Where a drone's arm meets its hull, one piece must join tube, strap and hull and leave the leg free to slide out. Each aircraft has four arms: 80 a year. Datum: body axis, x out along the arm, z up from the tube's axis, mm.

The arm is a 25 tube, drilled for vertical M3 bolts at x 124, 133 and 165. A strap 10 wide lies on top, underside at z 14, top at 17, ending at x 139 and sharing the first two bolts. The inner face bears at x 100.8 on a sealing block whose recess is 42.6 wide and reaches up to z 17.3. Two M3 screws at y ±12, z −21 run inward to the hull, driven from outside.

A leg 15 wide, top at z −19, is drawn out along x below the tube. Rotor thrust, 24 N up at x 350, pulls each hull screw with 95 N. Expect rain and −30 °C.

The section has to change from a broad root, where two screws and a leg sit below the tube, to little more than the tube itself. I loft it from 42 × 39.3 mm at the hull to 30 mm round at x 155, and end it at 178. Such a shape with channels inside is easy to sinter in PA12 and costly any other way.

The bore has 0.3 mm play on the tube; bolts at 124, 133 and 165 lock it. A shallow groove on top seats the strap. The nuts of the first two bolts sit in hexagonal traps at z −13.8, high enough to stay out of the leg's way.

The leg's channel is 15.6 mm wide and open below. The hull screws bear on 6.7 mm of solid nylon, and their wells are open downward for the driver. Beside the tube two pockets save mass, with walls of 1.8 mm outside, 1.65 mm toward the bore and 1.4 mm above the screws' wells; they open at the root, so the loose powder can be emptied out.

The part in CadQuery (millimetres):

```python
"""Root sleeve. The solid's x starts at its inner face, 100.8 out from the body axis; the constants' x count from that axis."""

import math
import cadquery as cq

WALL = 1.8
FIT = 0.3  # play beside a printed face
CLEAR_3 = 3.4
HULL_R = 97
GASKET_GAP = 2
COVER_SINK_D = 6.2
PLATE_T = 2
PLATE_GAP = 34
UPPER_Z, LOWER_Z = PLATE_GAP / 2, -PLATE_GAP / 2 - PLATE_T
LEAD_IN = 0.5
TUBE_D = 25
SOCKET_X = HULL_R + GASKET_GAP
SLEEVE_X = SOCKET_X + WALL
SLEEVE_W, SLEEVE_TOP, SLEEVE_BOTTOM, SLEEVE_CORNER = 42, 14.3, -25, 3
SLEEVE_TAPER_X, SLEEVE_ROUND_X, SLEEVE_END, SLEEVE_D = 111, 155, 178, 30
ROOT_SCREW_Y, ROOT_SCREW_Z, ROOT_SCREW_SEAT = 12, -21, 107.5  # driven from outside, beside the leg; they take the thrust's moment
CROSS_BOLT_X, CROSS_BOLT_SEAT = 165, 14.5
STRAP_END = 139
STRAP_W = 10
STRAP_T = 3
STRAP_Z = UPPER_Z - STRAP_T
STRAP_SCREW_XS = (124, 133)
NUT_Z, NUT_TRAP = -13.8, 5.9
LEG_W = 15


def level(z):
    return cq.Workplane("XY", origin=(0, 0, z))


def across(x):
    """The plane square to x; its sketch has y to the right and z up."""
    return cq.Workplane("YZ", origin=(x, 0, 0))


def polar(r, angle):
    return (r * math.cos(math.radians(angle)), r * math.sin(math.radians(angle)))


def rounds(plane, points, d, depth):
    """Round bosses or holes, from a plane along its normal."""
    return plane.pushPoints(points).circle(d / 2).extrude(depth)


def pad(centre, width, height, depth):
    """A rectangular pad or pocket, from the inner face along x."""
    return across(0).center(*centre).rect(width, height).extrude(depth)


AXIS = [(0, 0)]
ROOT_SCREW_SPOTS = [(-ROOT_SCREW_Y, ROOT_SCREW_Z), (ROOT_SCREW_Y, ROOT_SCREW_Z)]


def sleeve_section(x, blend, inset=0):
    """The sleeve's outline at x, from its square root (blend 0) to its round end (blend 1)."""
    if blend == 1:
        # the circle starts 20 degrees below y, which sets where the loft's faces meet
        plane = cq.Plane(origin=(x - SLEEVE_X, 0, 0), xDir=(0, *polar(1, -20)), normal=(1, 0, 0))
        return cq.Workplane(plane).circle(SLEEVE_D / 2 - inset)
    half, top, low, r = SLEEVE_W / 2 - inset, SLEEVE_TOP - inset, SLEEVE_BOTTOM + inset, SLEEVE_CORNER
    corners = [(half - r, top - r), (r - half, top - r), (r - half, low + r), (half - r, low + r)]
    square, round_ = [], []
    for k, (y, z) in enumerate(corners):
        square += [cq.Vector(y, z) + cq.Vector(polar(r, 90 * k + a)) for a in (0, 45, 90)]
        following = cq.Vector(corners[(k + 1) % 4]) + cq.Vector(polar(r, 90 * k + 90))
        square.append((square[-1] + following) * 0.5)
        round_ += [cq.Vector(polar(SLEEVE_D / 2 - inset, 90 * k + a)) for a in (20, 45, 70, 90)]
    points = [a + (b - a) * blend for a, b in zip(square, round_)]
    section = across(x - SLEEVE_X).moveTo(points[0].x, points[0].y)
    for k in range(0, 16, 2):
        b, c = points[k + 1], points[(k + 2) % 16]
        if blend == 0 and k % 4:
            section = section.lineTo(c.x, c.y)
        else:
            section = section.threePointArc((b.x, b.y), (c.x, c.y))
    return section.close()


def loft(*sections):
    return cq.Workplane(obj=cq.Solid.makeLoft([section.val() for section in sections], True))


length, hollow_end = SLEEVE_END - SLEEVE_X, 131
bolt, strap_screws = [(CROSS_BOLT_X - SLEEVE_X, 0)], [(x - SLEEVE_X, 0) for x in STRAP_SCREW_XS]

blend = (hollow_end - SLEEVE_TAPER_X) / (SLEEVE_ROUND_X - SLEEVE_TAPER_X)
hollow = (
    loft(
        sleeve_section(SLEEVE_X, 0, WALL),
        sleeve_section(SLEEVE_TAPER_X, 0, WALL),
        sleeve_section(hollow_end, blend, WALL),
    )
    .cut(rounds(across(0), AXIS, TUBE_D + 2 * WALL, length))
    .cut(pad((0, 12), SLEEVE_W, 20, length))
    .cut(pad((0, -20), LEG_W + 2 * (FIT + WALL), 40, length))
    .cut(pad((0, ROOT_SCREW_Z), SLEEVE_W, 9, length))
)

# a chamfer on the mouth of the bore
bore_d = TUBE_D + FIT
lead_in = cq.Solid.makeCone(
    bore_d / 2 + LEAD_IN, bore_d / 2, LEAD_IN, pnt=cq.Vector(length, 0, 0), dir=cq.Vector(-1, 0, 0)
)

sleeve = (
    loft(
        sleeve_section(SLEEVE_X, 0),
        sleeve_section(SLEEVE_TAPER_X, 0),
        sleeve_section(SLEEVE_ROUND_X, 1),
    )
    .union(sleeve_section(SLEEVE_ROUND_X, 1).extrude(SLEEVE_END - SLEEVE_ROUND_X))
    # the strap's seat
    .cut(pad((0, STRAP_Z + STRAP_T / 2), STRAP_W + 2 * FIT, STRAP_T, STRAP_END + FIT - SLEEVE_X))
    .cut(rounds(across(0), AXIS, bore_d, length))
    .cut(cq.Workplane(obj=lead_in))
    .cut(hollow)
    # the leg slides out along this channel
    .cut(pad((0, LOWER_Z + FIT - 5), LEG_W + 2 * FIT, 10, length))
    .cut(rounds(across(0), ROOT_SCREW_SPOTS, CLEAR_3, length))
)

# the root screws' seats, open below for the driver
seats = rounds(across(ROOT_SCREW_SEAT - SLEEVE_X), ROOT_SCREW_SPOTS, COVER_SINK_D, length).union(
    across(ROOT_SCREW_SEAT - SLEEVE_X)
    .pushPoints([(y, z - 2.5) for y, z in ROOT_SCREW_SPOTS])
    .rect(COVER_SINK_D, 5)
    .extrude(length)
)
sleeve = sleeve.cut(seats)

sleeve = sleeve.cut(rounds(level(-SLEEVE_D), strap_screws, CLEAR_3, 2 * SLEEVE_D))
# nut traps
sleeve = sleeve.cut(
    level(NUT_Z + SLEEVE_BOTTOM)
    .pushPoints(strap_screws)
    .polygon(6, NUT_TRAP / math.cos(math.radians(30)))
    .extrude(-SLEEVE_BOTTOM)
)

# the cross bolt's hole, with a flat seat at each end
cross_bolt = (
    rounds(level(-SLEEVE_D), bolt, CLEAR_3, 2 * SLEEVE_D)
    .union(rounds(level(CROSS_BOLT_SEAT), bolt, 8, 2))
    .union(rounds(level(-CROSS_BOLT_SEAT - 2), bolt, 8, 2))
)
sleeve = sleeve.cut(cross_bolt)

result = sleeve
```
